First of four roof sections on a generator house, above the radiator. Coolant is filled from above, so the section needs a hatch.

- Datum: front end of the house (x = 0), ridge line.
- Roof frames: tops fall 6 degrees to both sides. M6 threads at x = 15 and 1,001, and at 99.5, 374.5, 649.5 and 924.5 mm down each slope.
- The next section starts at x = 1,016. A cap strip, 70 mm wide, covers the joint on sealing tape, and the bolts at x = 1,001 hold it down. All the roof's bolts have bonded sealing washers.
- Walls: outer faces 990 mm from the centre, tops 162 mm below the frames' ridge. Rain must not get in over them.
- Hatch: bought frame, 280 x 280 mm clear, 330 mm across its flange, welded on. Centred at x = 220, 250 mm down the far slope (+y).
- Wind lift: 1 kPa. It is not a walkway.
- 150 a year.

The section must shed rain, lap the walls and carry the hatch. One sheet of 2 mm DC01 does it, laser cut flat with all its holes and then folded three times: at the ridge and at both eaves. With no joint along the ridge there is nothing there to seal.

It is 1,015 mm long, which leaves half a millimetre at each end. The side skirts hang 0.3 mm outside the walls and reach 14 mm below their tops, so water drips off outside. But a gap of 0.3 mm can draw water up nearly 50 mm, so it is caulked with polyurethane along both walls.

Sixteen 7 mm holes match the frames' threads. The wind lifts about 2 m2 with 2 kN, or 125 N a bolt.

The hatch's opening is 280 x 280 mm with 20 mm corner radii, since a sharp corner would start cracks. It begins 80 mm from the front edge, and the frame's flange, welded round it, makes up for the metal cut away.

CAD program (FreeCAD, mm):

```python
"""Front roof panel. x = 0 is its middle, 508 mm behind the front end of the house, and z = 0 is 102 mm below the frames' ridge."""

from math import radians, tan
import FreeCAD as App
import Part
from FreeCAD import Vector

X = Vector(1, 0, 0)
NEAR, FAR = BOTH = (-1, 1)
T = 2  # thickness of the sheet
SCREW_CLEAR = 7
FILLER_Y = 250
HOUSE_L = 4064
HALF_W = 990
SKIRT = 74
ROOF_SLOPE = 6
ROOF_PANELS = 4
BOW_W = 60
ROOF_SCREW_PITCH = 275
HATCH = 280
HATCH_X = 220

ROOF_L = HOUSE_L / ROOF_PANELS
RIDGE = HALF_W * tan(radians(ROOF_SLOPE)) - T  # under the sheet, from the eaves


def spaced(pitch, count, middle=0):
    return [middle + pitch * (k - (count - 1) / 2) for k in range(count)]


def folded(points, t=T):
    """The section of a folded sheet, across X. The metal lies to the left of the points; the inside radius is t."""
    lefts = [X.cross(b - a).normalize() for a, b in zip(points, points[1:])]
    edges = []
    for offset in (0, t):
        end = points[0] + lefts[0] * offset
        for p, m, n in zip(points[1:-1], lefts, lefts[1:]):
            centre = p - (m + n) * (t / (1 + m.dot(n)))
            middle = (m + n).normalize()
            a, b, c = [centre + d * (t + offset) for d in (m, middle, n)]
            edges += [Part.LineSegment(end, a).toShape(), Part.Arc(a, b, c).toShape()]
            end = c
        edges.append(Part.LineSegment(end, points[-1] + lefts[-1] * offset).toShape())
    for p, left in ((points[0], lefts[0]), (points[-1], lefts[-1])):
        edges.append(Part.LineSegment(p, p + left * t).toShape())
    return Part.Face(Part.Wire(Part.sortEdges(edges)[0]))


def on_slope(shape, x, side):
    """Moves a shape from the frame of a roof slope, which starts at the ridge."""
    place = App.Placement(Vector(x, 0, RIDGE), App.Rotation(X, -side * ROOF_SLOPE))
    return shape.transformed(place.toMatrix())


def make_roof_panel():
    start = 0.5 - ROOF_L / 2
    edge = HALF_W + 0.3
    eaves = RIDGE - edge * tan(radians(ROOF_SLOPE))
    section = folded([
        Vector(start, -edge, -SKIRT),
        Vector(start, -edge, eaves),
        Vector(start, 0, RIDGE),
        Vector(start, edge, eaves),
        Vector(start, edge, -SKIRT),
    ])
    sheet = section.extrude(X * (ROOF_L - 1))
    holes = [
        on_slope(Part.makeCylinder(SCREW_CLEAR / 2, T + 2, Vector(0, side * y, -1)), x, side)
        for x in spaced(ROOF_L - BOW_W / 2, 2)
        for side in BOTH
        for y in spaced(ROOF_SCREW_PITCH, 4, 512)
    ]
    return sheet.cut(holes)


plain = make_roof_panel()

hatch = Part.makeBox(HATCH, HATCH, 4 * T, Vector(-HATCH / 2, FILLER_Y - HATCH / 2, -T))
hatch = hatch.makeFillet(20, [e for e in hatch.Edges if e.BoundBox.ZLength > T])
panel = plain.cut(on_slope(hatch, HATCH_X - ROOF_L / 2, FAR))

result = panel
Part.show(result)
```
